Design the plate that closes the rear of a motor's housing and holds its sliding rear bearing. The datum is the housing's rear face; angles count counter-clockwise from the horizontal, seen from the motor's front, with x to the right and y up.

- Housing: 89.4 mm square outside, its corners cut back to 28.5 mm from both centre lines to clear the motor's M6 mounting screws; bore 81 mm, 5.5 mm deep; M3 threads at radius 44.5 mm, at 60, 120, 210 and 330 degrees; a 3 mm dowel at (15.5, 41.3).
- Bearing 35 × 11 mm, from 0.4 to 11.4 mm ahead, loaded with 200 N across. A spring washer 1.7 mm high sits behind it. The winding ends 7.2 mm ahead and leaves a 44 mm hole round it, 6.7 mm deep.
- A plug housing, 18.4 × 7.4 mm, with a 0.6 mm latch barb on its underside, passes through 27.2 mm below the axis; two thin leads with a 6 × 4.6 mm plug on their end pass at radius 28 mm, 45 degrees, and a rubber grommet then fills the hole round them.
- Behind: an encoder on two M3 screws, 25 mm either side of the axis, seated 7 mm behind the datum; an M4 earth screw at radius 25 mm, 325 degrees; a cover with a 76 mm bore, whose M4 screws pass at radius 47 mm, at 30, 150, 240 and 300 degrees.

Both joints must hold IP66. The bearing must not creep round. 12,000 a year.

Bosses, ribs, a window and two spigots on a thin plate suit die casting in A380, turned from both sides.

The plate is 4 mm thick at its joint faces. The bearing's hub reaches 12 mm forward into the winding's hole, so the bearing adds little length. Its seat is 35.02 mm, which lets the ring slide. A groove in the seat takes a 2 mm O-ring that stops the ring turning and keeps the spring in while the plate is handled. The hub is 42 mm across at its end and slightly drafted, which leaves at least 0.7 mm to the winding all round and about 2 mm of wall behind the groove. Six low ribs tie the hub to the front spigot.

Each spigot has a gland for a 1.5 mm O-ring. The window and the lead hole are cast with 5 degrees of draft. The window is wide toward the winding, to lead the plug housing in. Three bosses, cast 3 mm high and machined down to 2.5 mm, seat the encoder and give the earth bare metal.

The part in CadQuery (millimetres):

```python
"""Bearing plate."""

import math
import cadquery as cq

FRAME = 89.4
HALF = FRAME / 2
RECESS = 28.5  # walls of the corner recesses, which leave room for M6 mounting screws and their key
RECESS_R, TIP_R = 6, 2
DRAFT, CORE_DRAFT, ROOT_R = 1.5, 3, 0.8
CAST_STOCK = 0.5  # on the machined faces of the die castings
LEAD_IN = 0.5
FLANGE_T = 9.9
TIE_R, TIE_ANGLE = 47, 30  # the cover's screws, which pass through the plate
M4_CLEAR = 4.5
SHORT_SPIGOT_L = 5
SPIGOT_PLAY = 0.04
RIB = 2.5
BARREL_L = 99
BARREL_REAR_Z = -FLANGE_T - BARREL_L
REAR_SEAT_D = 81
DOWEL_D = 3
DOWEL_AT = (15.5, 41.3)
PIN_PLAY = 0.1
REAR_BEARING, REAR_BEARING_Z = (15, 35, 11, 21.4), -97.5  # 6202, sliding
BEARING_SLIDE = 0.02
M3_CLEAR = 3.4
CREEP_GROOVE_D = 38.4
CREEP_GROOVE_W = 2.5
WAVE_HIGH = 1.7
GLAND_DEEP = 1.2
GLAND_W = 2
GLAND_AT = 1.5
PLATE_T = 4
PLATE_SCREW_R = 44.5  # its own four screws, whose heads stand in the cover's cored corners
PLATE_RING_R, REAR_HUB_R, REAR_HUB_H, PLATE_HOLE = 36.5, 21, 12, 23
PLATE_RIBS, PLATE_RIB_H = (20, 90, 160, 200, 235, 305), 3.5
COVER_PILOT_D, COVER_PLAY, COVER_PILOT_WALL, BOSS_H, BOSS_D = 76, 0.08, 4, 3, 9
WINDOW, WINDOW_R, WINDOW_DRAFT = (20.4, 9), 27.5, 5  # the power header's way through the plate
GROMMET_R = 28
GROMMET_D = 9
GROMMET_L = PLATE_T + 2 * CAST_STOCK
TETHER_R, EARTH_ANGLE = 25, 325
SENSOR_ANGLE = 45


def polar(r, angle):
    return r * math.cos(math.radians(angle)), r * math.sin(math.radians(angle))


def both_sides(half):
    return half + [(-x, *rest) for x, *rest in reversed(half)]


def outline(corners):
    """A flat sketch through corners (x, y) or (x, y, radius)."""
    points = [c[:2] for c in corners]
    flat = cq.Sketch().polygon([*points, points[0]])
    for x, y, r in [c for c in corners if len(c) > 2]:
        flat = flat.reset().vertices(cq.selectors.NearestToPointSelector((x, y, 0))).fillet(r)
    return flat.reset()


def turned(corners):
    """A round piece, from half its section through (radius, z)."""
    return cq.Workplane("XZ").placeSketch(outline(corners)).revolve(360, (0, 0, 0), (0, 1, 0))


def lean(depth, angle=DRAFT):
    return depth * math.tan(math.radians(angle))


REAR_TIES = [polar(TIE_R, a) for a in (TIE_ANGLE, 180 - TIE_ANGLE, 270 - TIE_ANGLE, 270 + TIE_ANGLE)]
TETHER_HOLES = [(TETHER_R, 0), (-TETHER_R, 0)]
EARTH_HOLE = polar(TETHER_R, EARTH_ANGLE)
PLATE_SCREWS = [polar(PLATE_SCREW_R, a) for a in (90 - TIE_ANGLE, 90 + TIE_ANGLE, 180 + TIE_ANGLE, -TIE_ANGLE)]
SENSOR_PASS = polar(GROMMET_R, SENSOR_ANGLE)  # through the plate


def body_corners(inset=0):
    """The cross-shaped outline that barrel, plate and cover share."""
    half, recess = HALF - inset, RECESS - inset
    upper = [(recess, half, TIP_R - inset), (recess, recess, RECESS_R + inset), (half, recess, TIP_R / 2 - inset)]
    return both_sides(upper + [(x, -y, r) for x, y, r in reversed(upper)])


def spigot(d, root, way, length=SHORT_SPIGOT_L):
    """A spigot with its O-ring groove, as (radius, z) from the joint face at root to the tip."""
    r = d / 2
    along = [(r, 0), (r, GLAND_AT), (r - GLAND_DEEP, GLAND_AT), (r - GLAND_DEEP, GLAND_AT + GLAND_W), (r, GLAND_AT + GLAND_W), (r, length - LEAD_IN),
             (r - LEAD_IN, length)]
    return [(x, root + way * z) for x, z in along]


def header_window(inset=0):
    """At its wide end, which leads the header in, or inset from that."""
    grow = 2 * lean(GROMMET_L, WINDOW_DRAFT) - 2 * inset
    return (
        cq.Sketch()
        .push([(0, -WINDOW_R)])
        .rect(WINDOW[0] + grow, WINDOW[1] + grow)
        .reset()
        .vertices()
        .fillet(2 - inset)
        .reset()
    )


REAR_SEAT_FLOOR = REAR_BEARING_Z - REAR_BEARING[2] - WAVE_HIGH - BARREL_REAR_Z
CREEP_RING_AT = REAR_BEARING_Z - REAR_BEARING[2] / 2 - BARREL_REAR_Z


def plate_casting():
    """As it leaves the die, which parts at the face toward the barrel."""
    s, back, seat, high = CAST_STOCK, -PLATE_T - CAST_STOCK, REAR_BEARING[1] / 2 - CAST_STOCK, SHORT_SPIGOT_L
    ring, pilot, inner = REAR_SEAT_D / 2 + s, COVER_PILOT_D / 2 + s, COVER_PILOT_D / 2 + s - COVER_PILOT_WALL
    top = cq.Workplane("XY", origin=(0, 0, s))
    down = cq.Location((0, 0, back - s))

    casting = top.placeSketch(outline(body_corners()), outline(body_corners(lean(s - back))).moved(down)).loft()
    casting = casting.union(
        turned([(0, back), (ring + 1.5, back), (ring + 1.5, s), (ring + lean(high, 2), s, ROOT_R), (ring, high + s),
                (PLATE_RING_R, high + s), (PLATE_RING_R - lean(high, 5), s, ROOT_R),
                (REAR_HUB_R + lean(REAR_HUB_H, CORE_DRAFT), s, ROOT_R), (REAR_HUB_R, REAR_HUB_H + s), (0, REAR_HUB_H + s)]))

    rib_l, rib_w, rib_lean = PLATE_RING_R - REAR_HUB_R + 3, RIB + 0.5, 2 * lean(PLATE_RIB_H, CORE_DRAFT)
    rib = (
        cq.Workplane("XY", origin=((REAR_HUB_R + PLATE_RING_R) / 2, 0, s))
        .rect(rib_l, rib_w)
        .workplane(offset=PLATE_RIB_H)
        .rect(rib_l - rib_lean, rib_w - rib_lean)
        .loft()
    )
    for angle in PLATE_RIBS:
        casting = casting.union(rib.rotate((0, 0, 0), (0, 0, 1), angle))

    casting = casting.union(
        turned([(inner - 1.5, 0), (pilot + 1.5, 0), (pilot + 1.5, back), (pilot + lean(high, CORE_DRAFT), back, ROOT_R), (pilot, back - high),
                (inner, back - high), (inner - lean(high, 5), back, ROOT_R), (inner - 1.5, back)]))
    for x, y in (*TETHER_HOLES, EARTH_HOLE):
        boss = cq.Solid.makeCone(BOSS_D / 2, BOSS_D / 2 + lean(BOSS_H, 5), BOSS_H, pnt=cq.Vector(x, y, back - BOSS_H))
        casting = casting.union(cq.Workplane(obj=boss))

    casting = casting.cut(
        turned([(0, REAR_HUB_H + s), (seat + 0.2, REAR_HUB_H + s), (seat - 0.5, REAR_SEAT_FLOOR + s, 0.8),
                (PLATE_HOLE / 2 + lean(PLATE_T, 5), REAR_SEAT_FLOOR + s), (PLATE_HOLE / 2, back), (0, back)]))
    casting = casting.cut(
        top.placeSketch(header_window(), header_window(lean(s - back, WINDOW_DRAFT)).moved(down)).loft())
    sensor_pass = cq.Solid.makeCone(GROMMET_D / 2, GROMMET_D / 2 - lean(GROMMET_L, WINDOW_DRAFT), GROMMET_L,
                                    pnt=cq.Vector(*SENSOR_PASS, back))
    return casting.cut(cq.Workplane(obj=sensor_pass))


seat, tip = (REAR_BEARING[1] + BEARING_SLIDE) / 2, -PLATE_T - SHORT_SPIGOT_L
plate = plate_casting()
# joint face, spigot, and the bearing seat with its O-ring groove
plate = plate.cut(
    turned([(FRAME, 0), *spigot(REAR_SEAT_D - SPIGOT_PLAY, 0, 1), (REAR_HUB_R + 2, SHORT_SPIGOT_L), (REAR_HUB_R + 2, REAR_HUB_H),
            (seat + LEAD_IN, REAR_HUB_H), (seat, REAR_HUB_H - LEAD_IN), (seat, REAR_SEAT_FLOOR), (0, REAR_SEAT_FLOOR),
            (0, 2 * REAR_HUB_H), (FRAME, 2 * REAR_HUB_H)]))
plate = plate.cut(
    cq.Workplane("XY", origin=(0, 0, CREEP_RING_AT - CREEP_GROOVE_W / 2)).circle(CREEP_GROOVE_D / 2).extrude(CREEP_GROOVE_W))
# the cover's seat, its pilot with a round gland, and the tops of the bosses
plate = plate.cut(
    turned([(FRAME, -PLATE_T), *spigot(COVER_PILOT_D - COVER_PLAY, -PLATE_T, -1), (0, tip), (0, tip - 1), (FRAME, tip - 1)]))
plate = plate.cut(
    cq.Workplane("XY", origin=(0, 0, -PLATE_T - BOSS_H))
    .pushPoints([*TETHER_HOLES, EARTH_HOLE])
    .circle(BOSS_D / 2 + 1)
    .extrude(-1)
)
for places, d in ((REAR_TIES, M4_CLEAR), (PLATE_SCREWS, M3_CLEAR), ([DOWEL_AT], DOWEL_D + PIN_PLAY), (TETHER_HOLES, 3), ([EARTH_HOLE], 4)):
    plate = plate.copyWorkplane(cq.Workplane("XY", origin=(0, 0, REAR_HUB_H))).pushPoints(places).hole(d)

result = plate
```
